Drone rotor blades fold by swinging on a pivot. This part is the pivot's bearing surface and takes the blade's pull.

Stack, from the floor of its seat in the cast aluminium hub:

- 0 to 4 mm: hub seat, 14 mm bore, with an M6 thread below it.
- 4 to 20 mm: a 1 mm plastic washer, the 14 mm thick blade eye (14.3 mm bore) and another washer.
- 20 to 24 mm: clamp plate, 14 mm bore, which must stay free to follow washer wear.
- Above that: two disc springs, 28 mm outside and 14.2 mm inside, which must be held at 2.8 mm together to press with 600 N.

Further needs:

- Blade pull: 4.3 kN at 2,100 rpm, 6.1 kN at 2,500 rpm.
- Light, since it spins with the rotor.
- Wet, outdoors.
- 640,000 a year.

A screw alone would bend under the blade's pull, so a stout sleeve carries it and the M6 screw only holds the sleeve down.

The body is 13.97 mm across, with 0.03 mm of play in the 14 mm bores. Hub and clamp plate support its two ends. At 6.1 kN the middle sees about 20 N m; on 254 mm³ that is 78 MPa. The sleeve's foot has a 0.4 mm chamfer, so the hub's seat is pressed with 3.05 kN on 14 x 3.6 mm, or 61 MPa.

Aluminium 7075-T6 carries that easily. Steel would add some 22 g to each of the 16 sleeves, about 0.35 kg for the drone.

The length under the flange is 26.8 mm: the stack of 24 mm plus 2.8 mm. The sleeve bottoms in its seat, so the springs' force does not depend on how hard the screw is tightened. The flange is 21 mm across and 3.5 mm thick, and the bore is 6.6 mm.

Every surface is round, so it is turned complete from bar, parted off and anodised against wear and wet.

CAD program (OpenSCAD, mm):

```openscad
// Pivot sleeve. Hub and clamp plate carry its two ends; the screw only draws it onto its seat.

$fn = 96;

CLEAR_6 = 6.6;
PIVOT_SEAT = 124;
PIVOT_D = 14;
PIVOT_SUNK = 4;
PIVOT_PLAY = 0.03;
PIVOT_FLANGE = [21, 3.5];
BLADE_ROOT = 14;
CLAMP_THICK = 4;
CLAMP_Z = PIVOT_SEAT + 2 + BLADE_ROOT;
PACK_HIGH = 2.8;  // two disc springs, 3.6 high when free and 1.6 when flat
PIVOT_LONG = CLAMP_Z + CLAMP_THICK + PACK_HIGH - PIVOT_SEAT + PIVOT_SUNK;

function pivot_profile() =
    let (r = (PIVOT_D - PIVOT_PLAY) / 2, flange = PIVOT_FLANGE[0], thick = PIVOT_FLANGE[1])
    [
        [r - 0.4, 0],
        [r, 0.4],
        [r, PIVOT_LONG],
        [flange / 2, PIVOT_LONG],
        [flange / 2, PIVOT_LONG + thick]
    ];

rotate_extrude()
    polygon(concat(
        [[CLEAR_6 / 2, 0]],
        pivot_profile(),
        [[CLEAR_6 / 2, PIVOT_LONG + PIVOT_FLANGE[1]]]
    ));
```
